- Joins the front leg of a drone's landing skid to the underside of its frame.
- Datum: centre of the leg tube's upper end. The tube is 28 mm outside and runs down at 55.6° below level. It is cross-drilled level for an M5 bolt, 28 mm from its end.
- Above is a level aluminium plate, its underside 19 mm over the datum. Its edge runs aslant over the leg: 5 mm inboard of the datum in the middle, and 16 mm inboard at 19 mm toward the load's side. It has four M4 threads, 41 and 69 mm inboard of the datum along the leg's direction in plan, 12 mm to either side.
- Landing load: 270 N upward at the foot, 67 mm outboard of the datum and 90 mm to one side.
- The same piece must serve left and right.
- Outdoors, with pesticide mist and rinsing; 3,000 a year.

A round socket, a level flange and the angle between them suit one die casting in A380. Everything is symmetrical about the leg's upright plane, where the die parts, so one die serves both sides.

The socket is 34 mm outside and takes 40 mm of tube. A slide forms the bore, which is then bored to 28.2 mm and leaves a 1 mm step for the tube's end. If the slide ran on through the flange, the plate would leave a gap about 8 mm wide open there, through which rinse water would gather in the skid. A plug in the tube would only hold the water above it, to seep in at the cross bolt. So the slide's nose is cut level, 3 mm under the flange's finished top, and the casting itself closes the hole. Two flats, 33 mm apart, seat the cross bolt's head and nut.

The sideways load governs the flange. At 38 mm wide, its edge is 19 mm from the middle, so 270 N × 71 mm tips it about that edge. With screws 31 and 7 mm away, each far M4 sees about 290 N. Outboard the flange overhangs the plate, whose edge on the loaded side is 16 mm inboard of the datum. That lever of 83 mm adds about 170 N to the worst one, which is still small. The flange is 6 mm thick, and a 5 mm gusset ties it to the socket.

These sums need a flat face, which the die alone can't give. Its draft slopes the flange's top 0.7° to both sides of the parting, so as cast it would bear on a ridge in the middle and its edges would stand 0.23 mm off the plate. About that ridge, 270 N × 90 mm would pull each far screw, 12 mm away, with about 1,000 N, and the leg could rock. So the top is cast with 0.5 mm of stock in the middle, which leaves 0.27 mm at the edges, and is milled level at 19 mm over the datum.

CAD program (build123d, mm):

```python
"""Front leg socket. x runs down the leg from the tube's end; the die parts at z = 0."""

from math import cos, radians, sin, tan
from typing import NamedTuple
from build123d import *

ARM_Z = 432
SIDES = (1, -1)
DRAFT = 1
VALVE_THREAD = 20
FRAME_H = 50
PLATE_T = 4
FRAME_Z = ARM_Z - FRAME_H / 2
BELLY_Z = FRAME_Z - PLATE_T
TRACK = 458
SKID_Z = 27
SKID_PATH = [(118, -272, 384), (TRACK / 2, -490, SKID_Z), (TRACK / 2, 476, SKID_Z), (141, 132, 472)]
LEG_SOCKET_D, LEG_BORE, LEG_SOCKET_L, LEG_BOLT_X, LEG_BOLT_GRIP = 34, 28.2, 40, 28, 33
FLANGE_SPAN, FLANGE_W, FLANGE_T, FLANGE_SCREWS, FLANGE_SCREW_B = (-64, 22), 38, 6, (-28, -56), 12
FLANGE_STOCK, FLANGE_ROOF = 0.5, 3  # what is milled off the flange's top, and what then closes the bore
UP, DOWN = (0, 0, 1), (0, 0, -1)


def polar(radius, angle):
    return radius * cos(radians(angle)), radius * sin(radians(angle))


def leg_slope(rear):
    """How far the leg points down from level."""
    end, corner = (SKID_PATH[3], SKID_PATH[2]) if rear else SKID_PATH[:2]
    return (Vector(corner) - Vector(end)).get_angle(Vector(UP)) - 90


PITCHES = {3: 0.5, 4: 0.7, 5: 0.8, 6: 1, 8: 1.25, VALVE_THREAD: 1.5}


class Drilling(NamedTuple):
    at: tuple
    along: tuple
    d: float
    depth: float
    kind: str = "drilled"  # or tapped, reamed
    blind: bool = False

    @property
    def pilot(self):
        """The hole that is drilled for the tap or the reamer."""
        less, deeper = (PITCHES[self.d], 2 * PITCHES[self.d]) if self.kind == "tapped" else (0.2, 0.5) if self.kind == "reamed" else (0, 0)
        return Drilling(self.at, self.along, round(self.d - less, 2), self.depth + deeper)

    @property
    def seat(self):
        """Where the head of a screw in this hole bears."""
        return Plane(self.at, z_dir=-Vector(self.along)).location

    def placed(self, place):
        at = (place * Pos(self.at)).position
        return self._replace(at=tuple(at), along=tuple((place * Pos(Vector(self.at) + Vector(self.along))).position - at))


def bores(holes):
    pilots = [h.pilot for h in holes if h.blind]
    return ([Solid.make_cylinder(h.d / 2, h.depth + 3, Plane(h.at, z_dir=h.along).offset(-3)) for h in (*holes, *pilots)]
            + [Solid.make_cone(h.d / 2, 0.1, 0.3 * h.d, Plane(h.at, z_dir=h.along).offset(h.depth)) for h in pilots])


LEG_SEAT = Drilling((LEG_SOCKET_L, 0, 0), (-1, 0, 0), LEG_BORE, LEG_SOCKET_L)
LEG_BOLT = Drilling((LEG_BOLT_X, 0, LEG_BOLT_GRIP / 2), DOWN, 5.3, LEG_SOCKET_D + 4)
FLANGE_Y = BELLY_Z - SKID_PATH[0][2]
FLANGE_HOLES = [Drilling((a - FLANGE_Y / tan(radians(leg_slope(False))), FLANGE_Y - FLANGE_T, s * FLANGE_SCREW_B), (0, 1, 0), 4.5, FLANGE_T + 3).placed(Rot(0, 0, leg_slope(False))) for a in FLANGE_SCREWS for s in SIDES]


def box_corners(x0, x1, y0, y1):
    return [(x0, y0), (x1, y0), (x1, y1), (x0, y1)]


def outline(points, inset=0, radius=0):
    """A polygon, moved inward and with its corners rounded."""
    corners = [Vector(p) for p in points]
    if sum(a.cross(b).Z for a, b in zip(corners, [*corners[1:], corners[0]])) < 0:
        corners.reverse()
    normals = [Vector(UP).cross(b - a).normalized() for a, b in zip(corners, [*corners[1:], corners[0]])]
    face = Face(Wire.make_polygon([p + (m + n) * (inset / (1 + m.dot(n))) for p, m, n in zip(corners, [normals[-1], *normals], normals)]))
    return face.fillet_2d(radius, face.vertices()) if radius else face


def drafted(points, z0, z1, inset=0, radius=0, draft=DRAFT, on=Plane.XY):
    """The two sections of a prism that narrows from z0 toward z1."""
    return [on.offset(z) * outline(points, inset + abs(z - z0) * tan(radians(draft)), radius) for z in (z0, z1)]


def post(x, y, z0, z1, d, draft=DRAFT):
    """A boss or core pin, d across at its tip z1 and thicker toward z0."""
    return Solid.make_cone(d / 2 + abs(z1 - z0) * tan(radians(draft)), d / 2, abs(z1 - z0), Plane((x, y, z0), z_dir=(0, 0, z1 - z0)))


def gate_flat(at, out):
    """The two drafted faces of a small flat across a casting's parting, where its gate is trimmed off."""
    return [Plane(at, z_dir=Vector(out) + (0, 0, side * tan(radians(DRAFT)))) for side in SIDES]


def leg_core(length):
    """A leg socket's bore as cast."""
    return Solid.make_cone(LEG_BORE / 2 - 0.3, LEG_BORE / 2 - 0.3 - length * tan(radians(DRAFT)), length, Plane(LEG_SEAT.at, x_dir=(0, 1, 1), z_dir=LEG_SEAT.along))


def leg_bolt_seats():
    return [post(LEG_BOLT_X, 0, side * LEG_SOCKET_D, side * LEG_BOLT_GRIP / 2, 12, 10) for side in SIDES]


drilled = True

slope = leg_slope(False)
level, heel = Plane.XY.rotated((0, 0, slope)), -FLANGE_Y / tan(radians(slope))
with BuildPart() as socket:
    extrude(Plane.YZ.offset(LEG_SOCKET_L) * Face(Wire.make_circle(LEG_SOCKET_D / 2)), -2 * LEG_SOCKET_L)
    split(bisect_by=Plane(level.from_local_coords((0, FLANGE_Y - 1)), z_dir=level.y_dir), keep=Keep.BOTTOM)
    for side in SIDES:
        loft(drafted(box_corners(heel + FLANGE_SPAN[0], heel + FLANGE_SPAN[1], FLANGE_Y - FLANGE_T - 0.1, FLANGE_Y + FLANGE_STOCK), 0, side * FLANGE_W / 2, radius=1, draft=0.7, on=level), ruled=True)
        loft(drafted([(heel + FLANGE_SPAN[0] + 4, FLANGE_Y - 3), (heel, FLANGE_Y - 3), polar(LEG_SOCKET_L - 4, -slope - 20)], 0, side * 2.5, on=level), ruled=True)  # gusset
    for plane in gate_flat((socket.part.bounding_box().min.X + 1.8, 0, 0), (-1, 0, 0)):
        split(bisect_by=plane, keep=Keep.BOTTOM)
    nose = Plane(level.from_local_coords((0, FLANGE_Y - FLANGE_ROOF)), z_dir=level.y_dir)  # the slide ends level under the flange's top
    add([leg_core(2 * LEG_SOCKET_L).split(nose, Keep.BOTTOM), *leg_bolt_seats()], mode=Mode.SUBTRACT)
    if drilled:
        split(bisect_by=Plane(level.from_local_coords((0, FLANGE_Y)), z_dir=level.y_dir), keep=Keep.BOTTOM)  # the top is milled flat
        add(bores([LEG_SEAT, LEG_BOLT, *FLANGE_HOLES]), mode=Mode.SUBTRACT)

result = socket.part
```
